Please design the gear that takes up a servo motor's speed. It spins free on a fixed 1.2 mm pin at up to 4,720 rpm, in grease, and passes 9 mN·m at stall.

Heights start at the deck under the gear. A boss 3 mm across and 0.15 high carries it. The motor's pinion stands 7.25 mm away: 9 teeth, module 0.3, 25°, shift 0.45, 3.5 mm over the tips, height 0 to 1.5, ratio 4.56:1. The next wheel is 7.65 mm away on the same side: 42 teeth, module 0.3, 25°, 12.75 mm over the tips, height 1.35 to 2.45, ratio 4.2:1. On the other side, 8.4 mm away, a 13 mm wheel hangs over this gear from height 1.4 up; below height 2.6 its teeth are cut back to 12.6 mm over the tips, to clear this gear's pinion. Another gear on the same pin rests on top of this one, with its underside at 2.8. Yearly need: 300,000.

Speed matters more here than strength. The pinion's teeth carry only 9 / 1.47 = 6 N, so I take acetal for its low friction on a steel pin and mould the gear in one piece.

The ratios give 41 teeth on the wheel and 10 on the pinion. Two larger wheels overhang this one, so it is only 0.8 mm thick and ends 0.35 mm below the nearer. The pinion rises from it to a height of 2.75, where its end face carries the gear above. Its tips are chamfered, so the next wheel drops into mesh.

Both toothings and the bore are formed in the same half of the mould, parted on the wheel's underside, which keeps them concentric. Three gates on a 2.7 mm radius fill the thin wheel evenly. Each sits in a recess 0.2 mm deep, so no stub rubs on the deck. The bore has 0.04 mm of play and a lead-in.

CAD program (FreeCAD, mm):

```python
"""First gear, about the axis of its pin; the deck, the brief's height 0, lies at z = 17.8."""

import math

import FreeCAD as App
import Part
from FreeCAD import Vector


class Stage:
    """Counts of teeth, the pinion's shift, diameters over the tips."""

    def __init__(self, module, centres, pinion, wheel, shift, pinion_d, wheel_d):
        self.module, self.centres = module, centres
        self.pinion, self.wheel, self.shift = pinion, wheel, shift
        self.pinion_d, self.wheel_d = pinion_d, wheel_d


class Teeth:
    def __init__(self, count, module, shift, thinning, tip, root, z0, z1, phase):
        self.count, self.module, self.shift, self.thinning = count, module, shift, thinning
        self.tip, self.root = tip, root
        self.z0, self.z1, self.phase = z0, z1, phase


DECK_Z = 17.8
LEAD_IN = 0.3
PLAY = 0.05
STAGES = [Stage(0.3, 7.25, 9, 41, 0.45, 3.5, 12.15),
          Stage(0.3, 7.65, 10, 42, 0.15, 3.7, 12.75),
          Stage(0.4, 7.65, 9, 30, 0.2, 4.55, 12.25),
          Stage(0.5, 8.4, 9, 24, 0.3, 5.75, 13)]
PRESSURE_ANGLE, BACKLASH, ROOT_CLEARANCE = 25, 0.05, 0.25  # the last in modules
FACES, PINION_L = (0.8, 1.1, 2.1, 2.85), 1.5  # width in mesh, stage by stage; length of the motor's pinion
WHEEL_GAP = 0.35
DECK_GAP = 0.2
GEAR_PLAY = 0.04
GATE_RING_1 = 2.7
GATE_SINK = (1.2, 0.2)
PIN_D = 1.2


def involute(angle):
    return math.tan(angle) - angle


def pair(stage, pinion_z, wheel_z, wheel_phase=0.5):
    """The two toothings of a stage, each between two heights; the wheel's shift makes up the centre distance."""
    pressure, count, clearance = math.radians(PRESSURE_ANGLE), stage.pinion + stage.wheel, ROOT_CLEARANCE * stage.module
    working = math.acos(stage.module * count / 2 * math.cos(pressure) / stage.centres)
    shifts = (involute(working) - involute(pressure)) * count / 2 / math.tan(pressure)
    pinion_r, wheel_r = stage.pinion_d / 2, stage.wheel_d / 2
    return (Teeth(stage.pinion, stage.module, stage.shift, 0, pinion_r, stage.centres - wheel_r - clearance, *pinion_z, 0),
            Teeth(stage.wheel, stage.module, shifts - stage.shift, BACKLASH, wheel_r, stage.centres - pinion_r - clearance, *wheel_z, wheel_phase))


FIRST_Z = DECK_Z + DECK_GAP
SECOND_Z = FIRST_Z + FACES[0] + WHEEL_GAP
FOURTH_Z = SECOND_Z + FACES[1] + WHEEL_GAP
WHEEL_1 = pair(STAGES[0], (DECK_Z, DECK_Z + PINION_L), (FIRST_Z, FIRST_Z + FACES[0]), 0)[1]
PINION_1 = pair(STAGES[1], (WHEEL_1.z1, FOURTH_Z - PLAY), (SECOND_Z, SECOND_Z + FACES[1]))[0]


def polar(radius, angle, z):
    return Vector(radius * math.cos(math.radians(angle)), radius * math.sin(math.radians(angle)), z)


def gear_outline(teeth):
    """Involute teeth with round roots, the first tooth phase pitches past +x."""
    pressure = math.radians(PRESSURE_ANGLE)
    base, tip, root = teeth.module * teeth.count / 2 * math.cos(pressure), teeth.tip, teeth.root
    foot, pitch = max(base, root + teeth.module / 3), 360 / teeth.count
    thickness = math.pi / 2 + 2 * teeth.shift * math.tan(pressure) - teeth.thinning / teeth.module

    def half_angle(radius):
        return math.degrees(thickness / teeth.count + involute(pressure) - involute(math.acos(min(base / radius, 1))))

    def flank(points):
        curve = Part.BSplineCurve()
        curve.interpolate(points)
        return curve.toShape()

    radii = [foot + (tip - foot) * share for share in (0, 0.15, 0.4, 0.7, 1)]
    edges = []
    for angle in ((k + teeth.phase) * pitch for k in range(teeth.count)):
        rising, falling = ([polar(r, angle + side * half_angle(r), teeth.z0) for r in radii] for side in (-1, 1))
        edges += [flank(rising),
                  Part.LineSegment(rising[-1], falling[-1]).toShape(),
                  flank(falling[::-1]),
                  Part.Arc(falling[0],
                           polar(root, angle + pitch / 2, teeth.z0),
                           polar(foot, angle + pitch - half_angle(foot), teeth.z0)).toShape()]
    return Part.Face(Part.Wire(edges))


def toothing(teeth, entry=None):
    """A toothed ring; entry is the chamfer (in from the tips, down from the top) that leads the mating wheel into it."""
    ring = gear_outline(teeth).extrude(Vector(0, 0, teeth.z1 - teeth.z0))
    if entry:
        inward, down = entry
        ring = ring.cut(turned([(teeth.tip - inward, teeth.z1), (teeth.tip + inward, teeth.z1 - 2 * down), (teeth.tip + inward, teeth.z1)]))
    return ring


def turned(corners):
    """A round body about the z axis, from its corners (radius, z)."""
    points = [Vector(radius, 0, z) for radius, z in corners]
    section = Part.Face(Part.makePolygon(points + points[:1]))
    return section.revolve(Vector(0, 0, 0), Vector(0, 0, 1), 360)


def socket(diameter, mouth, floor, lead_in=LEAD_IN):
    """A round hole from z = mouth to z = floor, with a lead-in."""
    step = math.copysign(lead_in, floor - mouth)
    return turned([(0, mouth), (diameter / 2 + lead_in, mouth), (diameter / 2, mouth + step), (diameter / 2, floor), (0, floor)])


def pin_bore(bottom, top):
    """A gear's bore, with a lead-in at the end that goes onto the pin."""
    return socket(PIN_D + GEAR_PLAY, bottom, top)


def gate_sinks(radius, z):
    """Three recesses in a wheel's underside, which keep the stubs of its gates clear of what lies below."""
    return [Part.makeCylinder(GATE_SINK[0] / 2, GATE_SINK[1], polar(radius, angle, z)) for angle in (0, 120, 240)]


gear = toothing(WHEEL_1).fuse(toothing(PINION_1, (LEAD_IN, LEAD_IN))).removeSplitter()
gear = gear.cut(pin_bore(WHEEL_1.z0, PINION_1.z1))
for sink in gate_sinks(GATE_RING_1, WHEEL_1.z0):
    gear = gear.cut(sink)

result = gear
Part.show(result)
```
